When a drone's arms are folded, each arm's tube is held at the hinge of the next. This part does the holding. The datum is the hinge's centre, with x outward along its arm and y level, positive away from the folded tube.
- The hinge's barrel is 43 mm across, from x = -15 to 18 mm. It has an M4 thread in its side at x = -9 mm, facing -y.
- From x = 20 mm outward a collar of 45 mm turns; it must stay free.
- The folded tube is 30 mm across and level with the hinge. Its axis passes through x = 45.1, y = -45.8 mm, at 52 degrees to x.
- The tube swings in sideways and is pulled out by hand, with 15 to 40 N.
- It should need no moving parts, and must not scratch the tube.
- 1,800 a year, for outdoor use.

A tube that snaps in and out thousands of times wants a springy, tough plastic: PA6. Outdoors it must be a black, UV-stabilised grade, as plain PA6 turns brittle in sunlight. At 1,800 a year the shape justifies an injection mould.

Two jaws form a ring of 30.2 mm bore, 24 mm long. Their mouth is 26.4 mm wide, so each jaw springs 1.8 mm as the 30 mm tube passes. I expect it to let go at about 25 N, which is to be tested. The mouth's edges are rounded at 1.3 mm to spare the tube's surface.

A saddle, 18 mm wide, wraps the barrel's side and keeps the clip from turning about its one screw. The screw's hole is a slot of 6 x 4.5 mm. The saddle stops about 1.5 mm short of the collar.

Two ribs join saddle and jaws. Saddle, ribs and jaws are all 3.5 mm thick, so they cool evenly, and stem and jaws have 0.6 degrees of draft.

The model, in FreeCAD:

```python
"""Stowage clip. Sits on the back of a hinge; its jaws take the neighbour's tube when that is folded.

The origin is not the hinge's centre but the point x = 45.1, y = -45.8 on the folded tube's axis.
Here x runs square to the tube, toward the hinge's barrel, and z along the tube, toward the tube's own hinge.
"""

import math
import FreeCAD as App
import Part
from FreeCAD import Vector

HINGE_R = 310
FOLD = 112  # each tube then lies in the next hinge's clip; at 120 it would pass through that hinge
OUTER_D = 30
KNUCKLE_D = 43
PIN_Y = 15
INNER_END = -48
OUTER_SEAT = 56
CLIP_SCREW_X, CLIP_WALL, SADDLE_W, STEM_X, STEM_H, STEM_W = -9, 3.5, 18, 14, 13, 10
JAW_D, JAW_WALL, JAW_W, JAW_MOUTH = 30.2, 3.5, 24, 26.4
CLEAR = {3: 3.4, 4: 4.5}
Z = Vector(0, 0, 1)


def tan(angle):
    return math.tan(math.radians(angle))


def polar(r, angle, z=0):
    return Vector(r * math.cos(math.radians(angle)), r * math.sin(math.radians(angle)), z)


def arc(centre, r, start, end):
    return Part.Arc(*(centre + polar(r, a) for a in (start, (start + end) / 2, end))).toShape()


NEIGHBOUR = (
    App.Placement(Vector(-HINGE_R, 0, 0), App.Rotation(Z, -60))
    * App.Placement(Vector(HINGE_R, PIN_Y, 0), App.Rotation(Z, FOLD))
    * App.Placement(Vector(0, -PIN_Y, 0), App.Rotation())
)  # the arm before, folded
JAWS_AT = NEIGHBOUR * App.Placement(
    Vector(NEIGHBOUR.inverse().multVec(Vector(STEM_X, -KNUCKLE_D / 2, 0)).x, 0, 0),
    App.Rotation(Vector(0, 1, 0), Vector(0, 0, -1), Vector(-1, 0, 0), "ZXY"),
)
SADDLE_HOLE = JAWS_AT.inverse().multVec(Vector(CLIP_SCREW_X, -(KNUCKLE_D + CLIP_WALL) / 2, 0))


def under_saddle(wall):
    """The strip of the hinge that the clip sits on, as seen from the clip."""
    start = CLIP_SCREW_X - 7
    rod = Part.makeCylinder(KNUCKLE_D / 2 + wall, OUTER_SEAT - start, Vector(start, 0, 0), Vector(1, 0, 0))
    block = Part.makeBox(OUTER_SEAT - INNER_END, 2 * KNUCKLE_D, SADDLE_W, Vector(INNER_END, -KNUCKLE_D, -SADDLE_W / 2))
    return rod.common(block).transformed(JAWS_AT.inverse().toMatrix())


def slot(x, length, width, height):
    r = width / 2
    a, b = x - length / 2 + r, x + length / 2 - r
    wire = Part.Wire([
        Part.LineSegment(Vector(a, -r, 0), Vector(b, -r, 0)).toShape(),
        arc(Vector(b, 0, 0), r, -90, 90),
        Part.LineSegment(Vector(b, r, 0), Vector(a, r, 0)).toShape(),
        arc(Vector(a, 0, 0), r, 90, 270),
    ])
    return Part.Face(wire).extrude(Vector(0, 0, height))


def jaw_profile(z):
    """The outline of the jaws at height z, with rounded tips and a draft of 0.6 degrees."""
    inset = z * tan(0.6)
    tip = 1.3
    outer, inner = JAW_D / 2 + JAW_WALL, JAW_D / 2
    lead_in = math.degrees(math.asin(JAW_MOUTH / JAW_D)) - 3.5
    end = 180 - lead_in
    outer_end = end - math.degrees(math.asin(tip / (outer - tip)))
    inner_end = end - math.degrees(math.asin(tip / (inner + tip)))
    r = tip - inset
    axis = Vector(0, 0, z)
    outer_tip, inner_tip = polar(outer - tip, outer_end, z), polar(inner + tip, inner_end, z)
    outer_tip_2, inner_tip_2 = polar(outer - tip, -outer_end, z), polar(inner + tip, -inner_end, z)
    side, side_2 = polar(r, end + 90), polar(r, -end - 90)
    return Part.Wire([
        arc(axis, outer - inset, -outer_end, outer_end),
        arc(outer_tip, r, outer_end, end + 90),
        Part.LineSegment(outer_tip + side, inner_tip + side).toShape(),
        arc(inner_tip, r, end + 90, inner_end + 180),
        arc(axis, inner + inset, inner_end, -inner_end),
        arc(inner_tip_2, r, -inner_end - 180, -end - 90),
        Part.LineSegment(inner_tip_2 + side_2, outer_tip_2 + side_2).toShape(),
        arc(outer_tip_2, r, -end - 90, -outer_end),
    ])


clip = under_saddle(CLIP_WALL)
clip = clip.cut(slot(SADDLE_HOLE.x, 6, CLEAR[4], KNUCKLE_D))
clip = clip.common(Part.makeBox(200, 200, 100, Vector(-100, -100, 0)))

# the stem's two walls, from inside the jaws' wall to inside the barrel
x = (JAW_D + JAW_WALL) / 2
inset = STEM_W * tan(0.6)
section = Part.makePolygon([
    Vector(x, STEM_H / 2 - CLIP_WALL, 0),
    Vector(x, STEM_H / 2, 0),
    Vector(x, STEM_H / 2 - inset, STEM_W),
    Vector(x, STEM_H / 2 - CLIP_WALL + inset, STEM_W),
    Vector(x, STEM_H / 2 - CLIP_WALL, 0),
])
stem = Part.Face(section).extrude(Vector(1.5 * OUTER_D, 0, 0))
stem_2 = stem.mirror(Vector(0, 0, 0), Vector(0, 1, 0))

jaws = Part.makeLoft([jaw_profile(0), jaw_profile(JAW_W)], True, True)

clip = clip.multiFuse([stem, stem_2, jaws]).removeSplitter()
clip = clip.cut(under_saddle(0)).removeSplitter()

result = clip
Part.show(result)
```
